This is the vessel of a lidded microwave soup mug, eaten from and held by its handle. Heights are measured down from the brim, radii from the axis.

- Hold 600 ml with 15 mm free; weigh at most 70 g.
- Fit within 160 x 140 mm, 130 mm high.
- A soft ring of 52 mm mean radius presses on the brim with 56 N.
- The lid's centring wall enters 6.9 mm deep, with a radius of 50.3 mm there. Its skirt, 53.7 mm in radius inside, overlaps the brim by 1.4 mm.
- Four catches at 90°, each 23 mm wide, pull up with 14 N apiece at 7.5 mm, between radii 55.2 and 56 mm. Inside that band their hooks rise 1.3 mm higher and reach in to radius 52.2 mm.
- The handle sits 30° from the middle of one catch and 60° from the middle of the next. It carries 25 N upward and clears the wall by 20 mm over 40 mm of height.
- Soup from -20 to 100 °C; microwave oven; dishwasher.
- 300,000 a year.

Microwave use, low mass and this volume point to injection-moulded polypropylene. A 102 mm mouth and a height of 113 mm give 785 ml to the brim, and 600 ml leaves 23 mm free. The wall is 1.5 mm thick with 3.5° of draft, so it slides off the core.

The lip is 2 mm thick and centred under the ring. Below it, a flange turns down to a rounded edge 0.8 mm wide. The groove behind is 1.9 mm deep, which leaves 0.6 mm above the hooks. Over the handle that edge is left off for about 23 mm, because the handle would block the steel that forms the groove.

The handle is a closed strap of 17 x 3.5 mm, thinned to 2.4 mm where the ripples cut into the grip, and drafted both ways from its middle plane, where two side cores meet. Its upper root has a 1.2 mm blend, since lifting puts it in tension.

The gate is in the middle of the base. There the base rises to a dimple inside a foot ring, so the cut sprue never touches the table.

CAD program (build123d, mm):

```python
"""Mug: z runs up from the table, so the brim is at HEIGHT; the handle points toward +x."""

from math import radians, tan
from build123d import *

HEIGHT = 113
MOUTH_R = 51
MUG_WALL = 1.5
MUG_DRAFT = 3.5
LIP_R = 53
FLANGE_R = 56
FLANGE_TOP = HEIGHT - 4.2
FLANGE_Z = HEIGHT - 7.5  # its lower edge
FLANGE_LAND, GROOVE_DEPTH, EDGE_R = 0.8, 1.9, 0.35  # the flange turns down to a round edge, behind which the catches hook
NOTCH_W = 22  # that edge is left off so wide over the handle
STEP_Z, STEP = 19, 0.6
HEEL_R = 3
FOOT_R, FOOT_W, FOOT_H = 39, 2.5, 0.8
BASE_RISE, GATE_DIMPLE_D, GATE_DIMPLE_H = 1.5, 5, 1.5  # inside the foot the base rises to a dimple, in which the sprue is cut off
SEAM = [(42, 11), (38, FLANGE_Z - 6)]  # the line along which the handle's side cores end
SEAM_W, SEAM_H = 0.4, 0.15
HANDLE_W, HANDLE_T, HANDLE_DRAFT = 17, 3.5, 1
HANDLE_ROOT, HANDLE_BLEND = 39, 1.2  # the strap starts inside the wall, and its upper root is blended into it
HANDLE_TOP, HANDLE_BOTTOM = 93, 13
THUMB = (71.5, 98)  # the peak, from which the thumb flat falls
GRIP_TOP, GRIP_END, GRIP_R = (82, 91), (56, 21), 86
RIPPLES, RIPPLE_R, RIPPLE_DEPTH, RIPPLE_ANGLE = 5, 11, 1.1, 6.5  # inside the grip
HOOK_SLOPE = 75


def bore(z):
    """The mug's inside radius at a height."""
    return MOUTH_R - (HEIGHT - z) * tan(radians(MUG_DRAFT))


def corners(outline, *points):
    """The vertices of an outline that lie nearest to the given points."""
    return [outline.vertices().sort_by_distance(p)[0] for p in points]


def cup(grow):
    """The room in the mug, grown by so much at its side and bottom."""
    floor = FOOT_H + MUG_WALL - grow
    step = STEP_Z + (MUG_WALL - grow) / 2
    base = [(0, floor + BASE_RISE + GATE_DIMPLE_H), (GATE_DIMPLE_D / 2, floor + BASE_RISE), (FOOT_R - FOOT_W, floor)]
    heel = (bore(floor) - STEP + grow, floor)
    ledge = [(bore(step - 1) - STEP + grow, step - 1), (bore(step) + grow, step)]
    with BuildPart() as room:
        with BuildSketch(Plane.XZ) as section:
            Polygon(*base, heel, *ledge, (MOUTH_R + grow, HEIGHT), (0, HEIGHT), align=None)
            fillet(corners(section, heel), HEEL_R - MUG_WALL + grow)
            fillet(corners(section, *ledge), 0.8)
        revolve(axis=Axis.Z)
    return room.part


def handle():
    """A strap, drafted both ways from its middle plane."""
    with BuildSketch() as outline:
        with BuildLine():
            Polyline(GRIP_END, (HANDLE_ROOT, HANDLE_BOTTOM), (HANDLE_ROOT, HANDLE_TOP), THUMB, GRIP_TOP)
            grip = RadiusArc(GRIP_TOP, GRIP_END, GRIP_R)
        make_face()
        fillet(corners(outline, GRIP_END), 15)
    with BuildSketch() as opening:
        offset(outline.sketch, -HANDLE_T, kind=Kind.INTERSECTION)
        fillet(corners(opening, THUMB, GRIP_TOP), 4)
        with Locations(grip.arc_center):
            with PolarLocations(GRIP_R - HANDLE_T + RIPPLE_DEPTH - RIPPLE_R, RIPPLES, -RIPPLE_ANGLE, -RIPPLES * RIPPLE_ANGLE):
                Circle(RIPPLE_R)
        fillet(opening.vertices(Select.LAST), 3)
    with BuildPart() as strap:
        with BuildSketch(Plane.XZ) as side:
            add(outline.sketch)
            fillet(corners(side, THUMB, GRIP_TOP), 4)
            add(opening.sketch, mode=Mode.SUBTRACT)
            split(bisect_by=Plane.YZ.offset(HANDLE_ROOT + HANDLE_T + 1))
        extrude(amount=HANDLE_W / 2, both=True, taper=HANDLE_DRAFT)
        fillet(strap.faces().filter_by(Plane.XZ).edges(), 0.6)
    return strap.part


def flange_notch(length):
    """The gap in the flange's edge over the handle, running out so far along +x."""
    start, bottom = MOUTH_R - 3, SEAM[1][1]
    with BuildPart() as gap:
        with BuildSketch(Plane.XY.offset(bottom)):
            with Locations((start + length / 2, 0)):
                Trapezoid(NOTCH_W + 2 * length * tan(radians(3)), length, 87, rotation=90)
        extrude(amount=FLANGE_Z + GROOVE_DEPTH - bottom)
    return gap.part


def seam():
    """A fine raised line on the wall, at each side of the handle."""
    with BuildPart() as line:
        add(cup(MUG_WALL + SEAM_H))
        with BuildSketch(Plane.XZ):
            Polygon(*SEAM[::-1], *[(x + SEAM_W, z) for x, z in SEAM], align=None)
        extrude(amount=FLANGE_R, both=True, mode=Mode.INTERSECT)
    return line.part


shoulder, neck = (FLANGE_R - 0.1, FLANGE_TOP - 0.2), (LIP_R + 0.1, FLANGE_TOP)
edge = [(FLANGE_R - FLANGE_LAND, FLANGE_Z), (FLANGE_R, FLANGE_Z)]
roof = (FLANGE_R - FLANGE_LAND - GROOVE_DEPTH / tan(radians(HOOK_SLOPE)), FLANGE_Z + GROOVE_DEPTH)
with BuildPart() as mug:
    # Lip and flange
    with BuildSketch(Plane.XZ) as rim:
        Polygon((0, roof[1]), roof, *edge, shoulder, neck, (LIP_R, HEIGHT), (0, HEIGHT), align=None)
        fillet(corners(rim, shoulder), 1.2)
        fillet(corners(rim, neck, roof), 0.4)
        fillet(corners(rim, *edge), EDGE_R)
    revolve(axis=Axis.Z)
    add(flange_notch(10), mode=Mode.SUBTRACT)
    add(cup(MUG_WALL))
    # Foot ring
    with BuildSketch(Plane.XZ):
        with Locations((FOOT_R, FOOT_H / 2)):
            Trapezoid(FOOT_W, FOOT_H, 55, rotation=180)
    revolve(axis=Axis.Z)
    add(handle())
    root = mug.edges(Select.LAST).filter_by_position(Axis.Z, HANDLE_TOP - HANDLE_T, THUMB[1]).filter_by_position(Axis.X, 0, LIP_R)
    fillet(root, HANDLE_BLEND)
    add(seam())
    add(cup(0), mode=Mode.SUBTRACT)
    fillet(mug.edges().group_by(Axis.Z)[-1], 0.6)

result = mug.part
```
